This wheel turns the tool flange of a welding robot's hollow wrist. A torch cable, 45 mm over its coupling, passes through it. Measure along its axis from the rear face of the flange's bearing (80 x 96 x 8 mm), forwards to the tool.

The flange enters the bearing's bore from the front and leaves 4.4 mm of it free. Sixteen M3 screws come through the flange on a 67 mm circle, at 16, 30, 60 and 74 degrees in each quarter, and end 1.5 mm behind the datum.

The pinion, module 1, 20 degrees, 56 teeth, stands 72 mm off axis, from 7 to 21 behind. It is split and sprung against play, with 6 N m at the wheel; its fixed half, the rear 7.7 mm, takes the load. A lip seal for a 60 mm shaft sits 31 to 39 behind. The housing's bore is 92 mm to 25 behind, then 64.

Torque is 6 N m, 18 at peak, at 100 rpm, in grease. 1,500 a year.

Centres of 72 mm with a 56-tooth pinion give 88 teeth. The tips are 90 mm across, 1 mm clear of the housing. At 18 N m, plus the springs' 6, the teeth carry 24 / 0.044 = 545 N. On the 6.7 mm that the fixed half covers, that is about 180 MPa at the root, easy for case-hardened 16MnCr5. The sprung pinion takes up the play, so the teeth are hobbed and hardened but not ground.

The bore is 50 mm, for the cable. In front, an 84 mm shoulder backs the bearing's inner ring and a 4 mm spigot enters it. That stops 0.4 mm short of the flange, so the screws clamp the ring between the two. Sixteen blind M3 threads fit in the wall between the 50 mm bore and the 80 mm spigot, and they are kept out of the hardening.

Behind the teeth a 60 mm neck, 18 long, carries the seal. The neck and the bearing's seat are ground. The neck's rear end goes into the seal first, and the general 0.5 mm chamfer at 45 degrees is too short and steep there: it can fold or cut the lip. So that end has a lead-in 2 mm long at 20 degrees to the axis, down to 58.5 mm, and its edges are polished round. The full 60 mm ends 36 behind the datum, and the lip, in the middle of the seal at 35, runs on it.

The part in build123d (millimetres):

```python
"""J6 gear. Its z runs forwards to the tool, from the rear face of the teeth; the brief's datum, the bearing's rear face, is at z = 20."""

import math
from collections import namedtuple
from build123d import *

SHOULDER_OUT, SHOULDER_HIGH = 160, 430
LOWER_ARM = 580
ELBOW_OFFSET = 200
FOREARM = 640
FOREARM_PITCH, FOREARM_ROLL = 5.5, 8.5
ARM = Pos(SHOULDER_OUT, 0, SHOULDER_HIGH)  # on J2; the arm lies along -x
ELBOW = ARM * Pos(-LOWER_ARM, 0, 0) * Rot(0, -FOREARM_PITCH, 0) * Pos(0, 0, ELBOW_OFFSET)  # on J4, above J3
FORE = ELBOW * Rot(FOREARM_ROLL, 0, 0)  # x along J4, z along J5
WRIST = FORE * Pos(FOREARM, 0, 0)  # the wrist point; J6 runs along -y
NEAR = Rot(90, 0, 0)
LEAD = 0.5  # lead-in chamfer
RAMP = 20  # the angle of a lead-in for rubber
SNUG = 0.04
PITCH = {3: 0.5, 4: 0.7, 5: 0.8, 6: 1.0, 8: 1.25, 10: 1.5, 12: 1.75, 16: 2.0}


def polar(radius, angle, centre=(0, 0)):
    return (centre[0] + radius * math.cos(math.radians(angle)), centre[1] + radius * math.sin(math.radians(angle)))


def evenly(count, first=0):
    return [first + 360 * k / count for k in range(count)]


def ring(frame, diameter, angles):
    """Places on a bolt circle."""
    return [frame * Pos(*polar(diameter / 2, a)) for a in angles]


def level(z):
    """A sketch plane seen from above: x, y."""
    return Pos(0, 0, z)


def side(y):
    """A sketch plane seen from -y: x, z."""
    return Pos(0, y, 0) * NEAR


def outline(corners, radius=0):
    """A face from corners (u, v) or (u, v, own radius)."""
    if sum(a[0] * b[1] - a[1] * b[0] for a, b in zip(corners, corners[1:] + corners[:1])) < 0:
        corners = corners[::-1]
    points, ends = [Vector(c[0], c[1]) for c in corners], []
    for k, p in enumerate(points):
        a, b = (points[k - 1] - p).normalized(), (points[(k + 1) % len(points)] - p).normalized()
        r, half = corners[k][2] if len(corners[k]) > 2 else radius, math.acos(a.dot(b)) / 2
        reach = r / math.tan(half)
        ends.append((p + a * reach, p + (a + b).normalized() * (r / math.sin(half) - r), p + b * reach))
    edges = []
    for k, (start, middle, end) in enumerate(ends):
        edges += [Edge.make_three_point_arc(start, middle, end)] if (end - start).length > 1e-6 else []
        edges.append(Edge.make_line(end, ends[(k + 1) % len(ends)][0]))
    return Face(Wire(edges))


def prism(face, plane, height, draft=0, edge=0):
    """An extrusion off a sketch plane, either way, with draft and a rounded far edge."""
    solid = Solid.extrude_taper(face, (0, 0, abs(height)), draft) if draft else Solid.extrude(face, (0, 0, abs(height)))
    if edge:
        solid = solid.fillet(edge, solid.faces().sort_by(Axis.Z)[-1].edges())
    return (solid if height > 0 else solid.mirror(Plane.XY)).moved(plane)


def rod(plane, diameter, z0, z1):
    return Solid.make_cylinder(diameter / 2, abs(z1 - z0)).moved(plane * Pos(0, 0, min(z0, z1)))


def lathe_profile(outside, inside, chamfer=LEAD):
    """Corners (r, z) of a turned piece, from steps (diameter, from, to) outside and inside; (diameter, at) is the end of a cone. Square outer edges are chamfered."""
    points = [(d / 2, z) for d, *ends in outside for z in ends] + [(d / 2, z) for d, *ends in inside[::-1] for z in ends[::-1]]
    corners = []
    for k, p in enumerate(points):
        a, b = (Vector(*q) - Vector(*p) for q in (points[k - 1], points[(k + 1) % len(points)]))
        broken = chamfer and p[0] > 0 and a.cross(b).Z < 0 and abs(a.dot(b)) < 1e-6 and min(a.length, b.length) > 2.5 * chamfer
        corners += [tuple(Vector(*p) + way.normalized() * chamfer)[:2] for way in (a, b)] if broken else [p]
    return corners


def ramp(length):
    """What a lead-in for rubber takes off the diameter."""
    return round(2 * length * math.tan(math.radians(RAMP)), 2)


def turned(outside, inside=None, chamfer=LEAD):
    inside = inside or [(0, outside[0][1], outside[-1][-1])]
    return Solid.revolve(outline(lathe_profile(outside, inside, chamfer)).moved(NEAR), 360, Axis.Z)


def cut(*tools):
    add(list(tools), mode=Mode.SUBTRACT)


Screws = namedtuple("Screws", "name body size length grip places standard", defaults=["ISO4762"])


def thread_depth(screws):
    return screws.length - screws.grip + 1.6 * PITCH[screws.size]


def tapped(places, size, depth, clear=0):
    """Blind tapped holes: the thread, and the tap drill two pitches further."""
    tool = turned([(size - PITCH[size], -depth - 2 * PITCH[size], -depth), (size, -depth, clear)], chamfer=0)
    cut(*(tool.moved(p) for p in places))


def tap(screws, frame, through=0, clear=0):
    here = [frame.inverse() * p * Pos(0, 0, -screws.grip) for p in screws.places]
    if through:
        cut(*(rod(p, screws.size, clear, -through) for p in here))
    else:
        tapped(here, screws.size, thread_depth(screws), clear)


Gear = namedtuple("Gear", "module teeth backlash", defaults=[0.06])


def tip_diameter(gear):
    return gear.module * (gear.teeth + 2)


def tooth_gaps(gear, z0, z1):
    """What the hob takes: involute gaps of 20 degrees, with a tooth on +x."""
    pitch = gear.module * gear.teeth / 2
    base, root, over = pitch * math.cos(math.radians(20)), pitch - 1.25 * gear.module, pitch + 1.1 * gear.module
    involute = lambda r: math.tan(math.acos(min(base / r, 1))) - math.acos(min(base / r, 1))
    half = lambda r: math.degrees((math.pi * gear.module / 2 + gear.backlash) / (2 * pitch) + involute(r) - involute(pitch))
    edges, gaps = [], evenly(gear.teeth, 180 / gear.teeth)
    for a in gaps:
        flank = lambda way, radii: Edge.make_three_point_arc(*(polar(r, a + way * half(r)) for r in radii))
        edges += [flank(-1, (over, pitch, root)), Edge.make_line(polar(root, a - half(root)), polar(root, a + half(root))), flank(1, (root, pitch, over))]
        edges.append(Edge.make_line(polar(over, a + half(over)), polar(over, a + 360 / gear.teeth - half(over))))
    return prism(Face(Wire.make_circle(over + 2), [Wire(edges)]), level(z0), z1 - z0)


CASE_FRONT = -192
J6_WHEEL = Gear(1, 88)
J6_REAR_SEAL = (60, 72, 8)
J6_BEARING = (80, 96, 8)
J6_SPIGOT = 3
J6_WHEEL_AT = WRIST * side(-161) * Rot(0, 0, 180)
J6_RING_AT = WRIST * side(CASE_FRONT)
TOOL_CIRCLE = 67
TORCH_BORE = 50
FLANGE_SCREWS = Screws("Flange screw", "flange", 3, 18, 9.5 + J6_SPIGOT, ring(J6_RING_AT * level(5.5), TOOL_CIRCLE, [a + b for a in evenly(4) for b in (16, 30, 60, 74)]))
# The neck's rear end has a lead-in for the seal's lip; its edges are polished round
J6_WHEEL_STEPS = [(J6_REAR_SEAL[0] - ramp(2), -18), (J6_REAR_SEAL[0], -16, 0), (tip_diameter(J6_WHEEL), 0, 12), (84, 12, 20), (J6_BEARING[0] - SNUG / 2, 20, 24)], [(TORCH_BORE, -18, 24)]

with BuildPart() as p:
    add(turned(*J6_WHEEL_STEPS))
    tap(FLANGE_SCREWS, J6_WHEEL_AT)
    cut(tooth_gaps(J6_WHEEL, 0, 12))

result = p.part
```
